Six of these tie two steel rings into a rigid cage for a high-current socket contact, and hold the rings' facing sides 35 mm apart for good.

The rings have 3.1 mm holes for it. One ring is 1.52 mm thick with a plain hole. The other is 1.9 mm thick, with a 90° countersink, 4.9 mm across, on its far side. Copper blades stand on both sides, their flanks 4.4 mm from the pin's axis, and a coil spring passes 3.5 mm outside the axis. Beyond the countersunk ring there is 1.8 mm of room.

The worst load is a 200 N hand pushing one ring sideways while the other is held, shared by all six. The pins stand in the field of 2000 A at 50 Hz, in indoor air. Assemblers should not have to look which way up it goes. 120,000 a year.

A plain shank with a smaller tail at each end does the whole job: the shoulders set the 35 mm and the tails are riveted over. At 120,000 a year it is cold headed from wire, in 304 stainless, which is at most slightly magnetic after forming.

The shank is 4.8 mm in diameter. That leaves 2 mm to the blades and 1.1 mm to the spring, and gives a 0.85 mm shoulder round the 3.1 mm neck.

Sideways, each pin takes 33 N, or 33 × 35 / 2 = 580 N·mm at its ends. That is 54 MPa in the shank. The neck would see 200 MPa if the shoulder took none of it, which cold-worked 304 carries.

Riveted, one tail becomes a dome 4.5 mm wide and 1.2 mm high. The other spreads to 4.5 mm in the countersink and stands 0.5 mm proud. Both ends use about 21 to 22 mm³ of metal, so the tails start alike and the pin goes in either way up.

CAD program (OpenSCAD, mm):

```openscad
// Spacer pin. As riveted: a dome behind the rear ring, and a low one in the front ring's countersink.

$fn = 96;

FRONT_SHEET = 1.9;
SHEET = 1.52;
RING_GAP = 35;
PIN_D = 4.8;
PIN_HOLE = 3.1;
SINK_D = 4.9;
HEAD_D = 4.5;
HEAD_RISE = 0.5;
REAR_HEAD_H = 1.2;  // takes the same length of tail as the front head

face = RING_GAP + FRONT_SHEET;
arc_steps = 24;

side = [
    [HEAD_D / 2, -SHEET], [PIN_HOLE / 2, -SHEET], [PIN_HOLE / 2, 0], [PIN_D / 2, 0],
    [PIN_D / 2, RING_GAP], [PIN_HOLE / 2, RING_GAP],
    [PIN_HOLE / 2, face - (SINK_D - PIN_HOLE) / 2], [HEAD_D / 2, face - (SINK_D - HEAD_D) / 2]
];

// Arc from a dome's tip on the axis, where it is level, to just short of its rim.
// The radius is negative for a dome that points down.
function dome(tip, rim) =
    let (
        h = tip - rim[1],
        r = (h * h + rim[0] * rim[0]) / (2 * h),
        sweep = asin(rim[0] / r)
    )
    [for (i = [0 : arc_steps - 1])
        let (a = sweep * i / arc_steps)
        [r * sin(a), tip - r * (1 - cos(a))]];

rear_head = dome(-SHEET - REAR_HEAD_H, side[0]);
front_head = dome(face + HEAD_RISE, side[len(side) - 1]);

module pin() {
    rotate_extrude()
        polygon(concat(
            rear_head,
            side,
            [for (i = [arc_steps - 1 : -1 : 0]) front_head[i]]
        ));
}

pin();
```
